A measuring bridge is kept from rolling by two 50 mm air pads that grip a fixed way from above and below, their faces 30 mm apart. Take x from the pads' line, to the right, and y from the middle of the granite table, to the back: the pad centres travel from y −102 to 304. The pads float on a film of 4 to 13 micrometres and press with up to 350 N from above and 118 N from below.

The cast base offers a flat seat from x −77 to −29 and y −148 to 383, with solid metal for threads at x −52, y −80, 75, 234 and 355. Between these places the base is hollow, and only its outer wall, from x −41 to −29, carries the way. The leg that holds the pads closes round the way at x 35. The machine stands in a workshop, and 300 are built a year.

Both pads run beside the base, so the way has to overhang its seat and still be flat on two faces. A plain bar does this: 6061-T6, 100 x 515 x 30 mm, sawn, then face milled, ground, hard anodised and lapped on both sides. The anodised coat resists scratches when a pad lands without air.

The pads' line is 29 mm outside the seat. If only a 50 mm strip carried the 350 N, it would bend by FL³/3EI = 0.4 micrometres and shear by 1.2FL/GA = 0.3. Midway between screws 159 mm apart, where only the wall is under it, the bar also twists, by 350 x 29 x 159/4GJ = 0.000021 rad, which lowers the pads' line by 0.6 micrometres. In all that is 1.3 micrometres, a third of the thinnest film. The bar runs from y −140 to 375, past the pads' edges at −127 and 329. Its outer edge stays 8 mm from the leg.

Four M8 screws go into the base's solid places. Their counterbores are 9 mm deep and end 19.5 mm short of the pads' track.

The model, in build123d:

```python
"""Roll rail. Holds the bridge against roll.
The model's x counts from the bar's left edge, 73 mm left of the pads' line, its y from the table's middle and its z from the underside.
ROLL_X and ROLL_BOLT_X count from the table's middle."""

from dataclasses import dataclass
from build123d import *

Z = Vector(0, 0, 1)
RIBS_Y = (-234, -80, 75, 234)
ROLL_X = (174, 274)
ROLL_Y = (-140, 375)
ROLL_T = 30
ROLL_BOLT_X = 195
ROLL_BOLTS = (*RIBS_Y[1:], 355)
CLEAR = {3: 3.4, 4: 4.5, 5: 5.5, 6: 6.6, 8: 9, 10: 11}


@dataclass
class Hole:
    """A drilled hole, from its mouth along a direction; a well is a counterbore or spot face that ends at the mouth."""
    at: Vector
    along: Vector
    d: float
    depth: float
    tap: float = 0
    pitch: float = 0
    tap_depth: float = 0
    sink: float = 0
    ream: bool = False
    well: tuple = ()


def drilled(d, depth, along, points, **more):
    return [Hole(Vector(p), along, d, depth, **more) for p in points]


def outline(on, points, radius=0):
    """A polygon on a plane; a third number at a corner is its own radius."""
    radii = [p[2] if len(p) > 2 else radius for p in points]
    with BuildSketch(on) as sketch:
        Polygon(*[p[:2] for p in points], align=None)
        for r in set(radii) - {0}:
            fillet([sketch.vertices().sort_by_distance((*p[:2], 0))[0] for p, own in zip(points, radii) if own == r], r)
    return sketch.sketch


def corners(u, v):
    return [(u[0], v[0]), (u[1], v[0]), (u[1], v[1]), (u[0], v[1])]


def level(z):
    return Plane.XY.offset(z)


def block(x, y, z, mode=Mode.ADD, radius=0):
    extrude(outline(level(z[0]), corners(x, y), radius), z[1] - z[0], dir=Z, mode=mode)


def turn(profile, mode=Mode.ADD, on=Plane.XY):
    """Revolves (radius, height) points about the normal of a plane."""
    revolve(outline(Plane(on.origin, x_dir=on.x_dir, z_dir=-on.y_dir), profile), Axis(on.origin, on.z_dir), mode=mode)


def bore(holes, point=0):
    tools = []
    for h in holes:
        r, wide = h.d / 2, (h.tap or h.d) / 2
        rim = [(0, -h.well[1]), (h.well[0] / 2, -h.well[1]), (h.well[0] / 2, 0)] if h.well else [(0, -1), (max(h.sink / 2, wide), -1)]
        mouth = [(h.sink / 2, 0), (wide, h.sink / 2 - wide)] if h.sink else [(wide, 0)] * bool(h.well)
        thread = [(wide, h.tap_depth), (r, h.tap_depth)] if h.tap else []
        with BuildPart() as tool:
            turn([*rim, *mouth, *thread, (r, h.depth), (0, h.depth + point * h.d)], on=Plane(h.at, z_dir=h.along))
        tools.append(tool.part)
    add(tools, mode=Mode.SUBTRACT)


ROLL_W = ROLL_X[1] - ROLL_X[0]
ROLL_HOLES = drilled(CLEAR[8], ROLL_T - 8, -Z, [(ROLL_BOLT_X - ROLL_X[0], y, ROLL_T - 9) for y in ROLL_BOLTS], well=(15, 9))

with BuildPart() as rail:
    block((0, ROLL_W), ROLL_Y, (0, ROLL_T))
    bore(ROLL_HOLES)

result = rail.part
```
